- Two upright 20 mm steel plates carry a pallet shuttle's retractable wheels between them. This part holds them 62 mm apart and parallel, since their spacing sets the wheel bearings' position.
- Datum: the wheel frame's centreline, and the rail's top (Z 0) with the wheels retracted. Plates span Z 24 to 100.
- In each plate: M10 screw positions at Z 38 and 88 and a 6 mm dowel hole at Z 57, all at 188 mm from the centreline.
- A wheel flange turns beyond 207 mm from the centreline.
- The lift pushes on one plate only, so 2.5 kN must cross to the other at each spacer.
- The frame rises and falls with every change of direction, so mass counts.
- 1,200 a year, indoors.

Both plates are flat, so a plain block between them is enough. I saw it from 6061-T6 bar and face only the two sides that set the 62 mm. In aluminium it weighs about 0.32 kg; steel would be three times that, and it moves at every change of direction.

It is 70 mm tall, nearly the plates' height, because the load tries to tilt one plate against the other: 2.5 kN × 62 mm = 155 N m. Over the 50 mm between the screws that is 3.1 kN, small for M10. The 30 mm width ends 203 mm from the centreline, 4 mm clear of the wheel flange.

Two 11 mm holes pass the long M10 screws. A 6 mm hole, reamed right through, takes a dowel from each side, so both plates are located from one bore.

The model, in CadQuery:

```python
"""Carrier spacer.

X runs along the plates, with X 0 at 188 mm from the wheel frame's centreline. Y is the height over the rail,
the brief's Z. Z runs across the gap, from one plate's face to the other's.
"""

import cadquery as cq

LEAD = 0.5                                  # lead-in on shaft ends, bores and seats
CLEARANCE = {2.5: 2.9, 3: 3.4, 4: 4.5, 5: 5.5, 6: 6.6, 8: 9, 10: 11}
CARRIER_T = 20
INNER_PLATE = (435, 300)
OUTER_PLATE = (517, 392)
CARRIER_GAP = OUTER_PLATE[0] - INNER_PLATE[0] - CARRIER_T
SPACER_SIZE = (30, 70)
SPACER_SCREWS = (38, 88)
SPACER_DOWEL = 57
SPACER_Z = sum(SPACER_SCREWS) / 2


def make_carrier_spacer():
    return (
        cq.Workplane("XY", origin=(0, SPACER_Z, 0))
        .box(*SPACER_SIZE, CARRIER_GAP, centered=(True, True, False))
        .faces(">Z")
        .workplane(origin=(0, 0, CARRIER_GAP))
        .pushPoints([(0, z) for z in SPACER_SCREWS])
        .hole(CLEARANCE[10])
        .faces(">Z")
        .workplane(origin=(0, SPACER_DOWEL, CARRIER_GAP))
        .cskHole(6, 6 + 2 * LEAD, 90)
    )


result = make_carrier_spacer()
```
